The fixed half of a capacitance pressure sensor: it carries two electrodes facing a metal foil. Heights are from the foil's upper face.

The foil is free over 40 mm and bulges up, most in the middle. The electrodes need equal areas, at least 15 pF each, across a gap of 0.1 mm, and an earthed guard round them. The disc hangs on an earthed metal shim, 38.6 mm bore and 44.6 mm outside, whose top is at 5.3. Below that it passes a ring of 37.6 mm bore; above, a 45 mm bore. A lock ring of 36.5 mm bore presses it down with 320 N.

Two 1.2 mm pins come down to 6.3, one on the axis and one 16 mm out. Each carries a contact spring, 2.2 mm outside, which works between 11.5 and 5.3. The pins also have to stop the disc turning.

In a fault the foil presses on the face with 2.6 bar. It works in vacuum at 80 °C, after a bake at 250 °C. Quantity: 1,500 a year.

Alumina insulates, stays stable and gives off little gas in vacuum. The disc is pressed, fired and ground, then metallised, so it has no undercuts.

The body is 37 mm across and 5.2 mm high, which puts its face 0.1 mm above the foil. A lip 44.8 mm across and 3 mm thick rests on the shim. At 2.6 bar the foil pushes up with at most 0.26 × 1,075 = 280 N, less than the 320 N holding it.

The centre electrode has a radius of 8 mm, where the foil moves most. The ring electrode runs from 15 to 17 mm, where it moves little. Each has 201 mm², or 18 pF. Moats 0.8 mm wide and 0.5 mm deep part them from each other and from the guard, which runs up the side to the earthed shim.

Pockets 2.8 mm across and 3 mm deep take springs and pin ends. From each, a metallised 1 mm hole leads to its electrode.

CAD program (FreeCAD, mm):

```python
"""Electrode disc. Moats part the face into centre electrode, bare land, ring electrode and guard. Metallised holes lead from the
electrodes to the spring pockets; the guard runs up to the lip, where the shim earths it.
Here z = 0 is the disc's face, 0.1 above the foil."""

import FreeCAD as App
import Part
from FreeCAD import Vector

GAP = 0.1  # foil to electrodes, set by lapping the lower shim to suit; 10 Torr closes it by 0.02 in the middle
LEDGE_H = 2
STACK_D = 44.8
SPACER_H = 3
SHIM_T = 0.3
DISC_D, LIP_D, LIP_H = 37, STACK_D, 3
DISC_BODY_H = LEDGE_H + SPACER_H + SHIM_T - GAP
DISC_H = DISC_BODY_H + LIP_H
CENTRE_R, RING_R_IN, RING_R_OUT = 8, 15, 17  # electrodes of equal area
MOAT_W, MOAT_DEPTH, VIA_D, POCKET_D, POCKET_DEPTH = 0.8, 0.5, 1, 2.8, 3
CONTACTS = [(0, 0), ((RING_R_IN + RING_R_OUT) / 2, 0)]


def ring(outer, bore, height, z=0):
    base = Vector(0, 0, z)
    return Part.makeCylinder(outer / 2, height, base).cut(Part.makeCylinder(bore / 2, height, base))


stock = 0

body = Part.makeCylinder(DISC_D / 2 + stock, DISC_BODY_H, Vector(0, 0, -stock))
lip = Part.makeCylinder(LIP_D / 2 + stock, LIP_H + 2 * stock, Vector(0, 0, DISC_BODY_H - stock))
disc = body.fuse(lip).removeSplitter()

for r in (CENTRE_R, RING_R_IN - MOAT_W, RING_R_OUT):
    disc = disc.cut(ring(2 * (r + MOAT_W), 2 * r, MOAT_DEPTH + stock, -stock))

for x, y in CONTACTS:
    disc = disc.cut(Part.makeCylinder(VIA_D / 2, DISC_H + 2 * stock, Vector(x, y, -stock)))
    disc = disc.cut(Part.makeCylinder(POCKET_D / 2, POCKET_DEPTH + stock, Vector(x, y, DISC_H - POCKET_DEPTH)))

result = disc
Part.show(result)
```
